This tray carries one battery in the hull of an unmanned vehicle, and is welded between two steel bulkheads. Datum: mid-bay, at the battery's underside; x across, y along, z up.

- Bulkhead faces: y = ±223.5.
- Battery: 330 (x) × 400 × 210 mm, 27.5 kg, centred at y = 20, lowered from above.
- Hold-down straps: M6 screws at x = ±185, y = −60 and 100. They also clamp a 2 mm guard plate, whose underside is at z = 169.5.
- Hull floor: z = −4.5.
- Drive chains: from x = ±203 outward.
- Chain idlers, both sides: an M10 × 50 bolt along x, its head 187 mm from the middle on one side and 213 mm on the other, at y = 173.5, set anywhere from z = 60.5 to 119.5. It goes in from the battery's side before the battery does, and is later turned by a spanner from above.
- Idler hangers: a 3 mm steel plate across the bay on each side, welded to the outside of the tray at y = 120.5 to 123.5, z = 141.5 to 166.5. The idler hangs between it and the bulkhead.

Expect damp and hard jolts. 60 a year.

Only 4.5 mm lies under the battery, so the floor has to be thin. I laser-cut 1.5 mm S235 and bend it to a trough with outward lips, which leaves 3 mm to the hull. Mild steel welds straight to the bulkheads.

The trough is 447 mm long to fill the bay, and 337 mm wide inside, 3.5 mm clear of the battery on each side. The lips lie under the guard plate and end at x = ±196, 7 mm short of the chains. Each has two 8.75 mm holes for self-clinching M6 nuts, as 1.5 mm is too thin to tap.

A 50 mm idler bolt can't be drawn out in the gap between wall and idler. So each wall has an upright slot, 32 mm wide and 91 mm high, that passes bolt and socket over the whole adjustment. Above it the lip is notched for 100 mm, to let a spanner down. Six 90 mm holes in the floor save 0.45 kg and let water through.

CAD program (CadQuery, mm):

```python
"""Battery tray. The solid's x and y count from mid-bay, but its z from the ground: the battery's underside is at z = 375.5.
BULKHEAD_Y, BATTERY_Y and IDLER_Y count from the vehicle's middle, where mid-bay is at BAY_Y = 425."""

import cadquery as cq

CLINCH = {4: (5.4, 7.9, 2), 6: (8.75, 11, 4)}  # self-clinching nuts: hole, body, height
SOCKET_HOLE = 32
FRAME_T = 3
BULKHEAD_Y = (200, 650)
TRAY_T, TRAY_X, TRAY_Z, TRAY_LIP = 1.5, 170, (374, 545), 196
BATTERY_Y = 445
STRAP_Y = 80
STRAP_SCREW_X = 185
BAY_Y, BAY_LENGTH = sum(BULKHEAD_Y) / 2, BULKHEAD_Y[1] - BULKHEAD_Y[0] - FRAME_T
IDLER_SLOT = (436, 495)
HANGER_Y = 50
IDLER_Y = BULKHEAD_Y[1] - FRAME_T / 2 - HANGER_Y

inner, outer = TRAY_T, 2 * TRAY_T  # bend radii
tray = (
    cq.Workplane("XZ")
    .moveTo(0, TRAY_Z[0])
    .lineTo(TRAY_X - outer, TRAY_Z[0])
    .tangentArcPoint((outer, outer))
    .lineTo(TRAY_X, TRAY_Z[1] - TRAY_T - inner)
    .tangentArcPoint((inner, inner))
    .lineTo(TRAY_LIP, TRAY_Z[1] - TRAY_T)
    .lineTo(TRAY_LIP, TRAY_Z[1])
    .lineTo(TRAY_X + inner, TRAY_Z[1])
    .tangentArcPoint((-outer, -outer))
    .lineTo(TRAY_X - TRAY_T, TRAY_Z[0] + outer)
    .tangentArcPoint((-inner, -inner))
    .lineTo(0, TRAY_Z[0] + TRAY_T)
    .mirrorY()
    .extrude(BAY_LENGTH / 2, both=True)
)
tray = (
    tray.copyWorkplane(cq.Workplane("XY", origin=(0, BATTERY_Y - BAY_Y, TRAY_Z[1])))
    .rarray(2 * STRAP_SCREW_X, 2 * STRAP_Y, 2, 2)
    .hole(CLINCH[6][0])
)
tray = (
    tray.copyWorkplane(cq.Workplane("XY", origin=(0, 0, TRAY_Z[1])))
    .rarray(150, 135, 2, 3)
    .hole(90)
)

# the idlers' bolts go in through these slots
slots = (
    cq.Workplane("YZ", origin=(0, IDLER_Y - BAY_Y, sum(IDLER_SLOT) / 2))
    .slot2D(IDLER_SLOT[1] - IDLER_SLOT[0] + SOCKET_HOLE, SOCKET_HOLE, 90)
    .extrude(TRAY_X, both=True)
)

# and a spanner reaches them through these notches
notches = (
    cq.Workplane("XY", origin=(0, BAY_LENGTH / 2, TRAY_Z[1]))
    .pushPoints([(TRAY_LIP, 0), (-TRAY_LIP, 0)])
    .rect(38, 4 * HANGER_Y)
    .extrude(-TRAY_T)
    .edges("|Z")
    .fillet(6)
)

result = tray.cut(slots).cut(notches)
```
